Three motor wires rise from a thruster housing into the dry electronics box of a floating robot. If the housing ever leaks, the water must stay out of the box.

- The box's floor is 2.5 mm thick, with a round 10 mm hole, sized to let the motor's plug through.
- The wires are single cores, 1.2 mm across.
- The seal is fitted from below by hand, without glue, and must stay put when the wires are tugged.
- Below the floor there is room 30 mm across and 5 mm deep; above it, 8 mm deep.
- Water may stand against it from below, up to 1 m of head.
- Each robot has two: 40,000 a year.

The seal has to grip a hole and three wires at once, with no glue, so it is a soft plug, pressed from EPDM.

Its barrel is 10.8 mm across for the 10 mm hole. That squeeze of 0.4 mm a side seals the hole, and also closes the rubber onto the wires, whose holes are moulded at their own 1.2 mm. They lie in a triangle with about 1.6 mm of rubber between them. I leave them unslit, since a slit would be a leak path; the bung therefore goes onto the wires before their plug does.

A 14 mm flange, 1.5 mm thick, stops it under the floor, on the side the water pushes from. Above the floor a barb of 11.4 mm springs out and holds it against a tug. The barb tapers to 9.2 mm at its tip, so it starts into the hole easily. Being rubber, it also strips out of the mould without a slide.

The model, in FreeCAD:

```python
"""Lead bung. Seals a thruster's three cores in the box's floor, so that a leaking pod stays apart; it goes in from below. It is drawn upside down: z = 0 is the flange's seat on the floor's underside, and z points down."""

import math
import FreeCAD as App
import Part
from FreeCAD import Vector

WALL = 2.5
BUNG_HOLE, CORE, BUNG_CORES = 10, 1.2, ((-1.4, -0.8), (1.4, -0.8), (0, 1.6))  # the hole passes the motor's plug


def turned(profile, rim):
    """A round feature from its half section (radius, height); rim: the radius of the arc from its last point to its first."""
    points = [Vector(x, 0, z) for x, z in profile]
    start, end = points[-1], points[0]
    bend = rim * math.sqrt(0.5)
    middle = Vector(start.x + bend, 0, end.z + bend)
    edges = Part.makePolygon(points).Edges + [Part.Arc(start, middle, end).toShape()]
    return Part.Face(Part.Wire(edges)).revolve(Vector(0, 0, 0), Vector(0, 0, 1), 360)


def hole(d, start, end, places):
    return [Part.makeCylinder(d / 2, end - start, Vector(x, y, start)) for x, y in places]


r, behind = BUNG_HOLE / 2, -WALL - 0.1
bung = turned([(r + 2, 1), (r + 2, 0), (r + 0.4, 0), (r + 0.4, behind), (r + 0.7, behind - 0.3), (r - 0.4, -4.5), (0, -4.5), (0, 1.5), (r + 1.5, 1.5)], 0.5)
bung = bung.cut(hole(CORE, -4.5, 1.5, BUNG_CORES))

result = bung
Part.show(result)
```
